- Holds a guitar pickup's mounting ring at a fixed height above the pickup's ear, and keeps the two centred on each other.
- Datum: the ear's upper face, z = 0, on the axis of a height screw.
- Ear: 1 mm sheet with a 3.6 mm hole. A lock nut sits just under it.
- Ring: round socket 5.3 mm across, mouth at z = 13, end face at z = 16. The two should stay together when the ring is lifted off.
- Height screw: 2.51 mm thread, runs right through and must turn freely.
- The pickup's cover is 4.8 mm from the axis.
- Load: 50 N along the axis, if a leaning hand rests on the ring.
- Two per pickup, so 12,000 a year.

A rigid sleeve round the screw does the job: 16 mm from foot to top, moulded in PA6, which is tough enough to be pressed in and lets the screw turn without binding.

The top 3 mm is 5.4 mm across, 0.1 mm more than the socket, so it stays in the ring. This seat has no draft, since a taper would let it work out; a 0.3 mm chamfer leads it in. Below the seat the outside tapers by 0.6 degrees to 5.1 mm at the foot.

The foot bears on about 10 mm2 round the ear's hole, so 50 N is 5 MPa.

A spigot 3.4 mm across enters the hole with 0.1 mm a side. It is 0.6 mm long and ends 0.4 mm short of the ear's underside, clear of the nut.

The bore is 2.7 mm at the spigot and opens upward by 0.6 degrees a side, to release the core pin.

CAD program (OpenSCAD, mm):

```openscad
// Riser. Sleeve for a height screw: a plain seat for the ring's socket, and a spigot that bushes the ear's hole; foot on z = 0.

$fn = 96;

DRAFT = 0.6;
MOUNT_HOLE_D = 2.7;
SOCKET_H = 3;
RISER_D = 5.4;
RISER_L = 16;
LEAD_IN = 0.3;
SPIGOT_D = 3.4;
SPIGOT_H = 0.6;

r = RISER_D / 2;
bore = MOUNT_HOLE_D / 2;
spigot = SPIGOT_D / 2;
seat = RISER_L - SOCKET_H;
slope = tan(DRAFT);

module riser() {
    rotate_extrude()
        polygon([
            [bore, -SPIGOT_H],
            [spigot, -SPIGOT_H],
            [spigot, 0],
            [r - seat * slope, 0],
            [r, seat],
            [r, RISER_L - LEAD_IN],
            [r - LEAD_IN, RISER_L],
            [bore + RISER_L * slope, RISER_L]
        ]);
}

riser();
```
